Please design the front of the fuselage of a 0.93 kg belly-landing model airplane. Datum: nose tip y = 0, belly z = 0, centre plane x = 0.

- Rear joint: flat face at y = 160, 68 mm wide. Three 2 mm pins, 20 long, half in each piece, at x ±30.8, z 44 and x 0, z 3.2.
- Canopy: it closes the top and follows your outline. Its edge runs through (y, z) 6, 48; 45, 49; 85, 53; 125, 60; 160, 69. A tongue 7 mm wide hooks under your front edge.
- Battery tray: 2 mm plywood, 44 wide, narrowing ahead of y 70 to 30 at its front edge, y 44 to 143, underside at z 10, slotted at x ±9, y 58 and 132. It carries 15 N in a pull-out. A 16 mm strap passes beneath at y 88.
- Board tray: two M2.5 screws at x ±9, y 154.5, seat z 10.
- Receiver: 18 x 11 mm, on the right wall at y 130, z 44.

It strikes grass every flight. We need 60 a year.

This piece strikes the grass on every landing, so I print it in plain, unfoamed PLA with a 0.8 mm wall. It stands on its joint face with the tip upward. The first 10 mm are solid on the centre line, and the hollow behind closes at 45 degrees, so it needs no support.

A rim 3.8 mm wide and 1.6 mm thick stiffens the hatch and gives the canopy's tongue something to hook under. The joint has a flange of the same section, with bosses for the three pins bored to 2.2 mm.

Two upright walls, 1.2 mm thick at x ±9, carry the battery tray straight down to the belly. Tabs on them enter the tray's slots, and a 2 mm dip lets the strap pass. Two bosses take melted-in M2.5 inserts for the board tray. A flat pad on the curved right wall gives the receiver's tape a full face.

The part in CadQuery (millimetres):

```python
"""Pod nose."""

import math
import cadquery as cq

POD_WALL = 0.8  # two beads
GLUE_PLAY = 0.2  # on the diameter of a rod that is glued or pushed in
LEAD_IN = 0.4  # chamfer at the mouth of a bore
POD_ROWS = [(0, 1.5, 28.5, 30, 31.5, 2, 2), (5, 6, 21, 30, 38, 2, 2), (14, 12.5, 12, 29, 49, 2, 2.3), (30, 20, 4, 29, 62, 2, 2.5),
            (55, 27, 1, 32, 75, 2.1, 2.7), (90, 32, 0, 37, 89, 2.2, 2.8), (125, 34, 0, 42, 95, 2.4, 2.8), (160, 34, 0, 44, 98, 2.8, 2.8),
            (190, 34, 0, 45, 98, 3.2, 2.8), (225, 33, 0, 44, 95, 3.2, 2.8), (270, 31, 0, 42, 88, 3, 2.8), (320, 25, 3, 37, 81, 2.6, 2.7),
            (350, 20, 6, 31, 68, 2.4, 2.7), (375, 15, 9, 26, 48, 2.4, 2.7), (403, 11.2, 10.6, 22, 31.5, 2.8, 2.9), (425, 9.5, 11.5, 21.5, 31.2, 3.2, 3.2)]
SOLID_NOSE, NOSE_JOINT, POD_JOINT = 10, 160, 375
CANOPY_SILL = [(6, 48), (45, 49), (85, 53), (125, 60), (NOSE_JOINT, 69)]
LEDGE_WIDE, LEDGE_THICK = 3.8, 1.6  # rim of the hatch and flange of the nose joint
PIN_D, PIN_LONG = 2, 20
POD_PINS = [(-30.8, 44), (30.8, 44), (0, 3.2)]
KEEL_X, KEEL_THICK, KEEL_TOP, PLY, TAB_LONG = 9, 1.2, 10, 2, 10
BATTERY_TRAY_Y = (44, 143)
BATTERY_TABS = (58, 132)
BOARD_TRAY_SCREW_Y = 154.5
BOARD_TRAY_SCREWS = [(x, BOARD_TRAY_SCREW_Y) for x in (-KEEL_X, KEEL_X)]
BATTERY_Y = 88
STRAP_WIDE = 16
RECEIVER_AT, RECEIVER_SIZE = (-31, 130, 44), (11, 18, 3)  # on the pod's right wall, under the hatch


def smooth(rows, count):
    """Rows at even steps, on curves that pass through the given ones and never overshoot them."""
    steps = [math.hypot(b[0] - a[0], max(abs(v - u) for u, v in zip(a[1:], b[1:]))) for a, b in zip(rows, rows[1:])]
    rates = [[(v - u) / h for u, v in zip(a, b)] for a, b, h in zip(rows, rows[1:], steps)]
    slopes = [rates[0], *([2 * p * q / (p + q) if p * q > 0 else 0 for p, q in zip(a, b)] for a, b in zip(rates, rates[1:])), rates[-1]]
    out = []
    for i in range(count):
        s, k = i * sum(steps) / (count - 1), 0
        while k < len(steps) - 1 and s > steps[k]:
            s, k = s - steps[k], k + 1
        t, h = s / steps[k], steps[k]
        out.append(tuple((1 + 2 * t) * (1 - t) ** 2 * a + t * (1 - t) ** 2 * h * p + t * t * (3 - 2 * t) * b + t * t * (t - 1) * h * q
                         for a, b, p, q in zip(rows[k], rows[k + 1], slopes[k], slopes[k + 1])))
    return out


def hoop(y, half, bottom, mid, top, above, below):
    """The egg-shaped outline of the pod across y."""
    fine = []
    for k in range(201):
        s, c = math.sin(math.pi * k / 200), -math.cos(math.pi * k / 200)
        high, power = (top - mid, above) if c > 0 else (bottom - mid, below)
        fine.append(cq.Vector(half * abs(s) ** (2 / power), y, mid + high * abs(c) ** (2 / power)))
    run = [0.0]
    for a, b in zip(fine, fine[1:]):
        run.append(run[-1] + (b - a).Length)
    side = []
    for k in range(1, 12):
        s = run[-1] * k / 12
        i = sum(r <= s for r in run) - 1
        side.append(fine[i] + (fine[i + 1] - fine[i]) * ((s - run[i]) / (run[i + 1] - run[i])))
    points = [cq.Vector(0, y, bottom), *side, cq.Vector(0, y, top), *(cq.Vector(-p.x, y, p.z) for p in side[::-1])]
    tangent = cq.Vector(run[-1] / 12, 0, 0)
    edge = cq.Edge.makeSpline([*points, points[0]], tangents=[tangent, tangent], parameters=list(range(25)), scale=False)
    return cq.Wire.assembleEdges([edge])


def inset(rows, wall):
    """Rows of the room that leaves a wall inside a body."""
    out = []
    for k, (y, half, bottom, mid, top, *full) in enumerate(rows):
        a, b = rows[max(k - 1, 0)], rows[min(k + 1, len(rows) - 1)]
        step = [wall * math.hypot(1, (b[i] - a[i]) / (b[0] - a[0])) for i in (1, 2, 4)]
        out.append((y, half - step[0], bottom + step[1], mid, top - step[2], *full))
    return [r for r in out if r[1] > 1.2 and r[3] - r[2] > 1.2 and r[4] - r[3] > 1.2]


def pod_rows(wall=0.0):
    rows = [row for k, row in enumerate(smooth(POD_ROWS, 87)) if k % 2 == 0 or row[0] > POD_JOINT]  # closer where the back sweeps down to the boom
    return inset(rows, wall) if wall else rows


def pod_body(wall=0.0):
    return cq.Workplane(obj=cq.Solid.makeLoft([hoop(*r) for r in pod_rows(wall)]))


def block(x0, x1, y0, y1, z0, z1):
    return cq.Workplane("XY", origin=(x0, y0, z0)).box(x1 - x0, y1 - y0, z1 - z0, centered=False)


def over_canopy_edge(down=0.0, back=0.0):
    """All that lies above the canopy's edge, with that edge moved down and back."""
    sill = [(y + back, z - down) for y, z in CANOPY_SILL]
    return (
        cq.Workplane("YZ", origin=(-60, 0, 0))
        .spline(sill)
        .lineTo(sill[-1][0], 130)
        .lineTo(sill[0][0], 130)
        .close()
        .extrude(120)
    )


def keels(y0, y1, tabs, notch):
    """Two walls on the belly that carry a tray, with tabs that locate it"""
    top = [(y + along, KEEL_TOP + up) for y in tabs for along, up in ((-TAB_LONG / 2, 0), (PLY - TAB_LONG / 2, PLY - 0.2), (TAB_LONG / 2 - PLY, PLY - 0.2), (TAB_LONG / 2, 0))]
    top += [(notch + along, KEEL_TOP + up) for along, up in ((-STRAP_WIDE / 2 - 3, 0), (-STRAP_WIDE / 2 - 1, -2), (STRAP_WIDE / 2 + 1, -2), (STRAP_WIDE / 2 + 3, 0))]
    outline = [(y0, -5), (y0, KEEL_TOP), *sorted(top), (y1, KEEL_TOP), (y1, -5)]
    return [cq.Workplane("YZ", origin=(x - KEEL_THICK / 2, 0, 0)).polyline(outline).close().extrude(KEEL_THICK) for x in (-KEEL_X, KEEL_X)]


def pod_room():
    """The pod's inside, less the hatch's rim and the flanges of the nose joint"""
    rim = over_canopy_edge(LEDGE_THICK, 0.8).union(block(-50, 50, NOSE_JOINT - LEDGE_THICK, NOSE_JOINT + LEDGE_THICK, -5, 110))
    return pod_body(POD_WALL).cut(rim.cut(pod_body(LEDGE_WIDE)))


def pod_pin_keeps():
    """Square bosses on the skin"""
    return [block(x - 3, x + 3, NOSE_JOINT - PIN_LONG / 2 - 1.2, NOSE_JOINT + PIN_LONG / 2 + 1.2, z - 3, z + 3) for x, z in POD_PINS]


wall, middle, high = RECEIVER_AT
ends = (middle - RECEIVER_SIZE[1] / 2 - 1, middle + RECEIVER_SIZE[1] / 2 + 1)
pad = (
    cq.Workplane("XY", origin=(0, 0, high - 6.5))
    .polyline([(wall, ends[0]), (wall, ends[1]), (wall - 5, ends[1] + 5), (wall - 5, ends[0])])
    .close()
    .extrude(13)
)  # for the receiver
tip = (
    cq.Workplane("XY")
    .polyline([(-30, -5), (30, -5), (30, SOLID_NOSE + 30), (0, SOLID_NOSE), (-30, SOLID_NOSE + 30)])
    .close()
    .extrude(60)
)
bosses = [block(x - 3.7, x + 3.7, y - 5, NOSE_JOINT + 2, -5, KEEL_TOP) for x, y in BOARD_TRAY_SCREWS]  # for the inserts of the board tray's screws

inner = tip.union(pad)
for piece in (*bosses, *pod_pin_keeps(), *keels(BATTERY_TRAY_Y[0] - 20, NOSE_JOINT + 2, BATTERY_TABS, BATTERY_Y)):
    inner = inner.union(piece)

nose = (
    pod_body()
    .cut(over_canopy_edge())
    .cut(block(-50, 50, NOSE_JOINT, 500, -5, 110))
    .cut(pod_room().cut(inner))
)

# sockets of the pins that lie across the joint
bore = (PIN_D + GLUE_PLAY) / 2
nose = nose.cut(
    cq.Workplane("XZ", origin=(0, NOSE_JOINT, 0)).pushPoints(POD_PINS).circle(bore).extrude(PIN_LONG / 2 + 0.2)
)
for x, z in POD_PINS:
    nose = nose.cut(
        cq.Workplane(obj=cq.Solid.makeCone(bore + LEAD_IN, bore, LEAD_IN, cq.Vector(x, NOSE_JOINT, z), cq.Vector(0, -1, 0)))
    )

nose = nose.cut(
    cq.Workplane("XY", origin=(0, 0, KEEL_TOP)).pushPoints(BOARD_TRAY_SCREWS).circle(1.75).extrude(-5.5)
)

result = nose
```
